The lower edge of a side hatch on a flooded underwater vehicle needs something to rest on. Three small supports stand behind that edge on each side; the foremost also stops the inner chassis as it slides in.

- Datum: centre of the hull's lower arc; angles from the top.
- Hull inside: radius 115 mm, phenolic laminate, its edge at 113°. The hatch ends at 112.5°.
- Each support is centred on 112°. Two hooks on the hatch leave 70 mm of length between them for the middle one.
- End load on each foremost support: 1,250 N, in a lengthwise shock of 5 g.
- Sea water; nothing may show outside.
- 150 a year, all alike.

Six in every vehicle should be one plain block. It is sawn from phenolic laminate, like the hull it is bonded to, and one face is swept to the 115 mm radius. The back stays flat, as nothing fits against it.

At 60 mm long it leaves 5 mm to each hook. It is 32 mm wide: about 17 mm lies under the hatch and 14 mm is glued to the hull below the edge. The glued strip of 14 x 60 mm takes the chassis's 1,250 N at 1.5 MPa.

The block is 10 mm thick in the middle and 9 mm at its long edges, which gives the chassis a square end face to stop against. It has no holes.

The part in build123d (millimetres):

```python
"""Sill. Its origin is the centre of the hull's arc, midway along the block. It is drawn at the top, and turned 112 degrees about X into its place."""

import math
from build123d import *

HULL_R = 119
FLANK = 13
WALL = 4
INNER_R, AXIS_Z = HULL_R - WALL, HULL_R + FLANK
LEDGE_T = 10
SILL_L = 60
PAD_HALF = 16
POINT = 0.18  # height of a 140 degree drill point, over its diameter


def turned(points):
    """The half section through (radius, z) corners; a third number bends the way to that corner to this radius."""
    with BuildSketch(Plane.XZ) as half:
        with BuildLine():
            for a, b in zip(points, [*points[1:], points[0]]):
                if len(b) > 2:
                    RadiusArc(a[:2], b[:2], b[2])
                elif math.dist(a[:2], b) > 1e-6:
                    Line(a[:2], b)
        make_face()
    return half.sketch


def drill(table):
    """Takes the holes of a table out of the piece that is being built."""
    for h in table:
        r, top = h.d / 2, max(h.sink, h.counter[0] if h.counter else 0, h.d) / 2
        mouth = [(top, h.counter[1] if h.counter else 0.3), (top, 0), (r, r - top if h.sink else 0)]
        foot = [(h.drill_d / 2, -h.depth), (h.drill_d / 2, -h.drill_depth), (0, -h.drill_depth - POINT * h.drill_d)] if h.blind else [(0, -h.depth)]
        with BuildPart(mode=Mode.PRIVATE) as bit:
            revolve(turned([(0, mouth[0][1]), *mouth, (r, -h.depth), *foot]), Axis.Z)
        with Locations(*h.spots):
            add(bit.part, rotation=(0, 0, 37), mode=Mode.SUBTRACT)


def crown_section(half, low):
    """What fits under the hull's top, that far to each side and down to that height."""
    with BuildSketch(Plane.YZ) as s:
        SlotOverall(2 * (INNER_R + FLANK), 2 * INNER_R, rotation=90)
        with Locations((0, low)):
            Rectangle(2 * half, AXIS_Z, align=(Align.CENTER, Align.MIN), mode=Mode.INTERSECT)
    return s.sketch


length = SILL_L
holes = []

with BuildPart() as p:
    extrude(crown_section(PAD_HALF, AXIS_Z - WALL - LEDGE_T).moved(Pos(0, 0, -FLANK)), length / 2, both=True)
    drill(holes)

result = p.part
```
